A drive motor lies in a plastic gear box that opens along the motor's axis. We need a piece that ties the motor's front to the box, so that it neither turns nor shifts lengthwise.

Datum: motor axis at its front face; x points from the box toward its lid. The motor has a round boss of 10 mm and two M2.5 threads at x = ±8. On the box side, flat walls stand 14.05 mm to either side of the axis, closing in to 13.9 at the floor, which is at x = -14.2. Two ribs, cut out round the axis to 27.7 mm, rise from the floor to x = -7.3 and leave a slot 1.1 mm wide, directly in front of the motor's face. The lid is a half-round of R 14.05.

The motor gives up to 19 mN m, and the gears push it back along its axis, away from them, with up to 25 N. It is greasy inside, and everything is dropped in from the lid's side. 200,000 a year.

The slot is 1.1 mm wide, so the piece is a flat plate of 1 mm. Galvanised steel is stiff enough at that thickness, and one stroke of a compound die blanks and pierces it. Tumbling takes off the burr, which could otherwise catch in the slot.

The outline follows the room. The half in the box is square, 27.4 mm wide, and its flat sides meet the walls if the motor tries to turn: 19 mN m on a lever of 13 mm is only 1.5 N. The half under the lid is round, with R 13.7, and clears it by 0.35 mm. The ribs hold the square's two corners lengthwise and take the 25 N.

The hole for the boss is 10.1 mm, so the boss centres the plate. The screw holes are 2.7 mm. Between them and the middle hole 1.6 mm of steel remains, more than its thickness, so the punches don't tear it. The square's corners are rounded by 1 mm.

The part in CadQuery (millimetres):

```python
"""Motor plate. Takes the motor's torque and the worm's thrust"""

import cadquery as cq

MOTOR_SCREW_PITCH = 16.0
MOTOR_PLATE = 1.0
MOTOR_PLATE_R = 13.7
MOTOR_BOSS_D = 10.0


def motor_plate_outline():
    """Square in the housing, round under the cover."""
    r = MOTOR_PLATE_R
    return (
        cq.Workplane("XY")
        .moveTo(0, -r)
        .threePointArc((r, 0), (0, r))
        .lineTo(-r, r)
        .lineTo(-r, -r)
        .close()
    )


result = (
    motor_plate_outline()
    .extrude(MOTOR_PLATE)
    .edges("|Z")
    .edges("<X")
    .fillet(1)
    .faces(">Z")
    .workplane(origin=(0, 0, 0))
    .hole(MOTOR_BOSS_D + 0.1)
    .faces(">Z")
    .workplane(origin=(0, 0, 0))
    .pushPoints([(-MOTOR_SCREW_PITCH / 2, 0), (MOTOR_SCREW_PITCH / 2, 0)])
    .hole(2.7)
)
```
